A load-carrying robot stands on two rocking arms, and this pin hinges one arm to the chassis through −4 to +6 degrees, all day, indoors. Measured from the arm's inner face: the arm is 40 mm thick with a 30 H7 bore in which the pin must not turn, and a wheel passes 11 mm beyond its outer face. Inward, two flanged bronze bushes, 30 mm bore and 25 mm long, have their outer flange faces at 0.25 and 82.25 mm; pressing closes their bore by about 0.04 mm. A 44 mm cap with an 11 mm hole closes the inner end and must leave 0.5 mm of end play. The load is 2.5 kN at rest and 5 kN at worst, acting 51 mm outside the datum. 400 a year.

Bending peaks at the middle of the outer bush, 64 mm from the load: 5,000 x 64 = 320 N m, or about 120 N/mm² in a 30 mm pin. C45 carries that, and its surface can be induction-hardened to run in bronze.

The pin is turned, then ground on two diameters. The seat is 30.04 mm, a press fit in the arm. The journal is 29.92 mm, which leaves about 0.04 mm of play once the bushes have closed. It is 82.5 mm long, so the cap tightens against the pin's end and the 0.5 mm of end play remains.

A 36 mm head, 5 mm thick, stops the pin at the arm's outer face and stays 6 mm clear of the wheel. A relief groove under the head lets the seat be ground to its end. The M10 thread for the cap's screw is 24 mm deep and ends well before the highly bent section.

The part in CadQuery (millimetres):

```python
"""Pivot pin."""

from math import radians, tan
import cadquery as cq

CARRIER_T = 40
FIT, PRESS = 0.04, 0.02                 # the journal's play in the bushes; half of what their bore closes by in pressing
PIVOT_D = 30
PIVOT_BLOCK = (90, 55, 76)
BUSH_FLANGE = (42, 3)
END_PLAY = 0.5
PIVOT_HEAD = (36, 5)
PIVOT_THREAD = 24
PITCH = {3: 0.5, 4: 0.7, 5: 0.8, 6: 1, 8: 1.25, 10: 1.5, 12: 1.75}


def drilled(z, d, depth):
    """Blind holes that end in a 118 degree point."""
    end = z + depth
    return turned([(0, z), (d, z), (d, end), (0, end + d / 2 / tan(radians(59)))])


def tapped(z, d, depth):
    """Blind threads, drilled three pitches deeper."""
    thread = cq.Workplane("XY", origin=(0, 0, z)).circle(d / 2).extrude(depth)
    return drilled(z, round(d - PITCH[d], 1), depth + 3 * PITCH[d]).union(thread)


def turned(profile):
    """Revolves (diameter, z) corners about z."""
    return (
        cq.Workplane("XZ")
        .polyline([(d / 2, z) for d, z in profile])
        .close()
        .revolve(360, (0, 0, 0), (0, 1, 0))
    )


def chamfered(d, z, size):
    """The chamfered end at z of a shaft that runs on toward the sign of size."""
    return [(d - 2 * abs(size), z), (d, z + size)]


PIVOT_RUN = PIVOT_BLOCK[2] + 2 * BUSH_FLANGE[1] + END_PLAY
PIVOT_SEAT_D, PIVOT_RUN_D, PIVOT_RELIEF = PIVOT_D + 0.04, PIVOT_D - 2 * PRESS - FIT, (PIVOT_D - 1, CARRIER_T - 2, CARRIER_T)

head, top = PIVOT_HEAD[0], CARRIER_T + PIVOT_HEAD[1]
relief_d, relief_z0, relief_z1 = PIVOT_RELIEF

# pressed into the carrier; its journal runs in the two bushes
pin = turned([
    (0, -PIVOT_RUN), *chamfered(PIVOT_RUN_D, -PIVOT_RUN, 1), (PIVOT_RUN_D, 0),
    (PIVOT_SEAT_D, 0), (PIVOT_SEAT_D, relief_z0),
    (relief_d, relief_z0), (relief_d, relief_z1),
    (head, CARRIER_T), *chamfered(head, top, -1)[::-1], (0, top),
]).cut(tapped(-PIVOT_RUN, 10, PIVOT_THREAD))

result = pin
```
